- Role: carries the pusher motor of a foam survey glider at the rear end of its pylon.
- Datum: the motor's axis, and the pylon's round end face of 42 mm diameter.
- Pylon: two foam halves glued together on the upright plane through the axis. Ahead of the end face it is 42 mm thick, narrowing to about 35 mm at 50 mm depth.
- Motor: a cross-shaped foot, 2 mm thick, with four 3.2 mm holes on a 34 mm circle at 45° to the upright. Tapping screws 2.9 x 9.5 from behind.
- Loads: thrust up to 15 N toward the pylon; torque 0.17 N m steady, 0.2 N m peak; motor and propeller about 0.1 kg.
- Heat: the motor takes 290 W in the climb and needs air around its base.
- 3,000 a year.

Thrust is easy: a disc of 42 mm spreads 15 N over about 1,330 mm² of foam, about 0.01 MPa. Torque and vibration are the harder part, because foam holds no screws.

A blade 2.4 thick, 24 wide and 50 long therefore runs forward between the two foam halves and is glued on both faces. Two 10 mm holes let the foam of the halves meet through it, so it can't draw out even if the glue lets go. As a couple about 16 mm apart, 0.2 N m puts 12.5 N on each half of the blade, some 0.02 MPa.

Four posts, 6 mm thick and 6 high, hold the motor off the 2.4 mm disc and let air through. Their 2.3 mm pilot holes give the screws 7.5 mm of grip.

Glass-filled PA6 keeps the posts stiff beside a warm motor. Posts and blade lie along the mould's pull. The blade's holes are drilled afterwards.

The model, in build123d:

```python
"""Motor mount."""

from build123d import *

DRAFT, POCKET_DRAFT, RIB_DRAFT = 1.5, 3, 0.6
LEAD_IN = 0.3
NACELLE = [(0, -96), (9, -75), (15.5, -56), (18.5, -44), (20.4, -30), (21, -12), (21, 0)]
FIREWALL_R, FIREWALL_T = NACELLE[-1][0], 2.4
ANCHOR, ANCHOR_LENGTH, ANCHOR_HOLES, ANCHOR_HOLE_D = (FIREWALL_T, 24), 50, (-15, -37), 10  # a blade between the halves, whose foam keys into its holes
STAND_OFF_D, STAND_OFF_H, STAND_OFF_PILOT = 6, 6, 2.3  # the motor stands in the open, with air between it and the firewall
CROSS_PITCH = 34
MOTOR_HOLES = [polar(CROSS_PITCH / 2, angle) for angle in range(45, 360, 90)]


def along(origin, direction):
    return Plane(origin, z_dir=direction).location


def boss_roots(plate, z):
    return [edge for edge in plate.edges().filter_by_position(Axis.Z, z - 0.01, z + 0.01) if edge.is_closed]


def motor_mount_blank():
    with BuildPart() as mount:
        with BuildSketch():
            Circle(FIREWALL_R)
        extrude(amount=FIREWALL_T, taper=POCKET_DRAFT)
        with BuildSketch(Plane.XY.offset(FIREWALL_T)):
            with Locations(*MOTOR_HOLES):
                Circle(STAND_OFF_D / 2)
        extrude(amount=STAND_OFF_H, taper=DRAFT)
        fillet(boss_roots(mount, FIREWALL_T), LEAD_IN)
        with BuildSketch(-Plane.XY):
            Rectangle(*ANCHOR)
        extrude(amount=ANCHOR_LENGTH, taper=RIB_DRAFT)
        with Locations(*MOTOR_HOLES):
            Hole(STAND_OFF_PILOT / 2)
    return mount.part


with BuildPart() as mount:
    add(motor_mount_blank())
    with Locations(*[along((0, 0, z), (1, 0, 0)) for z in ANCHOR_HOLES]):
        Hole(ANCHOR_HOLE_D / 2)

result = mount.part
```
